Shaft for a 2,000 rpm servo motor. Positions in mm from the mounting face, plus to the rear.
- Torque 9.5 N·m, peak 28. Pull 650 N across at −41.5 and 125 N along.
- Hub: keyless 1:10 taper, diameter 28 at −20, ending at −63; M16x1.5 nut thread to −81.
- Lip seal for a 40 shaft, lip at −8, pushed on from the front.
- Front bearing 40 x 80 x 18, from 4 to 22, held both ways, fitted from the front.
- Rotor core: bore 44.00, from 49 to 136, shrunk on from the rear.
- Rear bearing 30 x 62 x 16, from 184 to 200.
- An 18 mm hole surrounds the shaft from 202.4 to 211.
- Encoder: 8 mm hollow shaft, 212 to 238.
- Pinion: 6 mm D-bore, flat 2.5 from the axis, 8 wide, from 249.5; M3 end screw.
- 1,500 a year.

Parts arrive from both ends, so the diameters climb to one 48 mm collar between 22 and 49. It stops the front bearing on one side and the core on the other.

C45 is turned, hardened and ground. The core's seat is 44.06 mm, a 0.06 mm shrink fit. The seal's land is 39.96 mm, so the front bearing slides over it, and a cone from 38 mm leads the lip on. A circlip groove of 37.5 mm holds the bearing from the front. Run-outs 2 mm wide let the wheel grind both journals and the core's seat up to their shoulders.

The 28 mm end meets the land in a 2.5 mm radius. Bending there is 650 × 26 / 2,155 = 8 MPa, so the hub sets this size, not strength.

Behind the rear journal the shaft drops to 16 mm, then 7.99 mm for the encoder. The flatted stub is 7.7 mm long, shorter than the pinion, so the end screw clamps the pinion.

The part in build123d (millimetres):

```python
"""Shaft."""

from build123d import *

LEAD_IN, FINE_LEAD_IN = 0.5, 0.3
SHRINK_FIT = 0.06  # between two ground faces
TAP_DRILL = {3: 2.5, 4: 3.3, 5: 4.2, 10: 8.5}
FRONT_END = 52.5
END_PLATE_T = 2.5
STACK = 75
STACK_START = FRONT_END + END_PLATE_T
REAR_END = 244
FRONT_BEARING, FRONT_BEARING_AT = (40, 80, 18), 4
REAR_BEARING, REAR_BEARING_AT = (30, 62, 16), 184
JOURNAL_FIT = 0.005
RETAINER_AT = FRONT_BEARING_AT + FRONT_BEARING[2]
HOLDER_AT = 206
HOLDER_FLANGE_T = 5
CIRCLIP_GROOVE_D = 37.5
CIRCLIP_GROOVE_W = 1.85
CORE_BORE = 44
RING_T = 6
CORE_AT, CORE_L = STACK_START - RING_T, STACK + 2 * RING_T
TIP = -81
TIP_THREAD = 16
TIP_RELIEF_D = 13.7
TIP_RELIEF_W = 3
TAPER_D, TAPER_START, TAPER_END, TAPER = 28, -20, -63, 1 / 10
TAPER_SMALL_D = TAPER_D - TAPER * (TAPER_START - TAPER_END)
LAND_D, LAND_START, LAND_R, LAND_NOSE_D = 39.96, -15.5, 2.5, 38
CENTRE_D, CENTRE_DRILL = 7.5, (3.1, 9)  # a centre hole of 60 degrees
COLLAR_D, REAR_NECK_D, TAIL_D = 48, 37, 16
RELIEF_W, RELIEF_DEPTH = 2, 0.3  # grinding run-outs
STUB_D, STUB_L, STUB_FLAT, STUB_THREAD, STUB_CENTRE_D, STUB_PLAY = 6, 7.7, 2.5, (3, 9, 11.5), 3.6, 0.04
FLOOR_AT = 4
PICKUP_AT = HOLDER_AT + HOLDER_FLANGE_T
PICKUP_BORE = 8
PICKUP_PLAY = 0.01
BUSH_FLANGE_T = 2
WHEEL_TEETH_AT = 1
WHEEL_FACE = 5
PINION_FACE = 8
PINION_AT = REAR_END + FLOOR_AT + BUSH_FLANGE_T + WHEEL_TEETH_AT + (WHEEL_FACE - PINION_FACE) / 2
DOWN = (Align.CENTER, Align.CENTER, Align.MAX)


def section(points):
    """Half section of a turned shape, from corners (diameter, z) or (diameter, z, radius)."""
    with BuildSketch(Plane.XZ) as half:
        with BuildLine():
            Polyline(*[(p[0] / 2, p[1]) for p in points], close=True)
        make_face()
        for d, z, radius in (p for p in points if len(p) == 3):
            fillet(half.vertices().sort_by_distance((d / 2, z, 0))[0], radius)
    return half.sketch


def tapped_hole(m, thread, drill):
    Cylinder(m / 2, thread, align=DOWN, mode=Mode.SUBTRACT)
    Cylinder(TAP_DRILL[m] / 2, drill, align=DOWN, mode=Mode.SUBTRACT)


def groove(d, start, width, outside):
    return section([(d, start), (outside, start), (outside, start + width), (d, start + width)])


STUB_END = PINION_AT + STUB_L
CORE_SEAT_D, CORE_END = CORE_BORE + SHRINK_FIT, CORE_AT + CORE_L
FRONT_JOURNAL_D, REAR_JOURNAL_D = FRONT_BEARING[0] + JOURNAL_FIT, REAR_BEARING[0] + JOURNAL_FIT
REAR_JOURNAL_END = REAR_BEARING_AT + REAR_BEARING[2] + LEAD_IN
PICKUP_SEAT_D = PICKUP_BORE - PICKUP_PLAY
SHAFT_FRONT = [(TIP_THREAD - 2.5, TIP), (TIP_THREAD, TIP + 1.25), (TIP_THREAD, TAPER_END), (TAPER_SMALL_D, TAPER_END), (TAPER_D, TAPER_START),
               (TAPER_D, LAND_START, LAND_R), (LAND_NOSE_D, LAND_START), (LAND_D, LAND_START + 3), (LAND_D, FRONT_BEARING_AT - 1),
               (FRONT_JOURNAL_D, FRONT_BEARING_AT - 0.5), (FRONT_JOURNAL_D, RETAINER_AT), (COLLAR_D - 2 * LEAD_IN, RETAINER_AT), (COLLAR_D, RETAINER_AT + LEAD_IN)]
SHAFT_TAIL = [(STUB_D - STUB_PLAY - 2 * FINE_LEAD_IN, STUB_END), (STUB_D - STUB_PLAY, STUB_END - FINE_LEAD_IN), (STUB_D - STUB_PLAY, PINION_AT), (PICKUP_SEAT_D - FINE_LEAD_IN, PINION_AT),
              (PICKUP_SEAT_D, PINION_AT - LEAD_IN), (PICKUP_SEAT_D, PICKUP_AT - 1, 1), (TAIL_D, PICKUP_AT - 1), (TAIL_D, REAR_JOURNAL_END)]
SHAFT_REAR = [(REAR_JOURNAL_D - 2 * LEAD_IN, REAR_JOURNAL_END), (REAR_JOURNAL_D, REAR_JOURNAL_END - 1),
              (REAR_JOURNAL_D, REAR_BEARING_AT), (REAR_NECK_D - 2 * LEAD_IN, REAR_BEARING_AT), (REAR_NECK_D, REAR_BEARING_AT - LEAD_IN), (REAR_NECK_D, CORE_END),
              (CORE_SEAT_D - 2 * LEAD_IN, CORE_END), (CORE_SEAT_D, CORE_END - 1.5), (CORE_SEAT_D, CORE_AT), (COLLAR_D, CORE_AT)]
SHAFT_GROOVES = [(TIP_RELIEF_D, TAPER_END - TIP_RELIEF_W, TIP_RELIEF_W), (CIRCLIP_GROOVE_D, FRONT_BEARING_AT - CIRCLIP_GROOVE_W, CIRCLIP_GROOVE_W),
                 (FRONT_BEARING[0] - 2 * RELIEF_DEPTH, RETAINER_AT - RELIEF_W, RELIEF_W), (CORE_BORE - 2 * RELIEF_DEPTH, CORE_AT, RELIEF_W),
                 (REAR_BEARING[0] - 2 * RELIEF_DEPTH, REAR_BEARING_AT, RELIEF_W)]

with BuildPart() as shaft:
    revolve(section([(0, TIP), *SHAFT_FRONT, *SHAFT_REAR[::-1], *SHAFT_TAIL[::-1], (0, STUB_END)]), Axis.Z)
    for d, start, width in SHAFT_GROOVES:
        revolve(groove(d, start, width, COLLAR_D + 1), Axis.Z, mode=Mode.SUBTRACT)
    with Locations(Pos(0, 0, TIP) * Rot(180, 0, 0)):
        CounterSinkHole(CENTRE_DRILL[0] / 2, CENTRE_D / 2, CENTRE_DRILL[1], 60)
    with Locations((0, 0, STUB_END)):
        tapped_hole(*STUB_THREAD)
        CounterSinkHole(TAP_DRILL[STUB_THREAD[0]] / 2, STUB_CENTRE_D / 2, STUB_L, 60)
    with Locations((0, STUB_FLAT - STUB_PLAY / 2, PINION_AT)):
        Box(STUB_D, STUB_D, STUB_L, align=(Align.CENTER, Align.MIN, Align.MIN), mode=Mode.SUBTRACT)  # drives the encoder pinion

result = shaft.part
```
